- The part that a magnet pulls on, to hold a detachable robot finger on its seat.
- It lies in a round pocket in the underside of the aluminium finger base: 38.1 across, 2 deep, opening at the parting face (z 0).
- Four M2 screws come down through the base at (±10.5, ±13); they reach to z 0.2.
- Opposite lies a ring magnet, 32 outside and 20 bore, its face at z −0.1, in a steel cup 36 across. The base must rest on its seat, never on the magnet.
- Spring contacts and up to two tendons pass through the middle, inside the magnet's bore.
- Pull about 110 N, with knocks. Bare to hands and room air whenever the finger is off.
- 60 a year.

The magnet needs a flat steel path from its face out to the cup's rim. An austenitic stainless would hardly be attracted, and plain steel would need plating where hands touch it. Ferritic 430 is magnetic and resists rust bare.

It is a flat ring, so it is laser-cut from 2 mm sheet, which at exactly 2 would fill a pocket 2 deep and lie flush with the parting face. That would keep the 0.1 mm air gap over the magnet, on which the pull depends. But such sheet may be nearly 0.1 thicker or thinner than its nominal size: a thick ring would stand out of the pocket and keep the base off its seat, and a thin one would widen the gap. So the sheet is measured before the bases are milled, and the base's designer is asked to make their pockets 0.02 to 0.05 deeper than it is thick, instead of 2. The gap is then 0.12 to 0.15, and the pull a few per cent less. The contact board's slot in the pocket's floor is to keep its depth of 0.85 from there, or the board, 0.8 thick, would push a thick ring out again. The ring itself is drawn at the nominal 2. The outside is 37.8, dropping into the pocket with 0.15 all round and covering the cup's full 36. The hole is 20, like the magnet's, so all of the magnet's face is used and contacts and tendons pass freely.

The four screws thread straight into the ring. Its M2 holes are tapped right through, and 1.2 mm of steel remains outside them. In deburring the cut edges lose their burrs, which would otherwise close the gap.

CAD program (FreeCAD, mm):

```python
"""Keeper."""

import FreeCAD as App
import Part
from FreeCAD import Vector


def both_sides(*points):
    return [(x, side * y) for x, y in points for side in (-1, 1)]


SEAT_BORE = 20
KEEPER_D, KEEPER_T = 38, 2  # the sheet's nominal thickness; the base's pocket, as yet 2 deep, is to be milled to suit the measured one
KEEPER_SCREWS = both_sides((-10.5, 13), (10.5, 13))
DOWN = Vector(0, 0, -1)


def tapped(at, along, d, depth):
    return Part.makeCylinder(d / 2, depth, at, along)


KEEPER_HOLES = [tapped(Vector(x, y, KEEPER_T), DOWN, 2, KEEPER_T) for x, y in KEEPER_SCREWS]

p = Part.makeCylinder(KEEPER_D / 2 - 0.1, KEEPER_T)
p = p.cut(Part.makeCylinder(SEAT_BORE / 2, KEEPER_T))
for hole in KEEPER_HOLES:
    p = p.cut(hole)

result = p
Part.show(result)
```
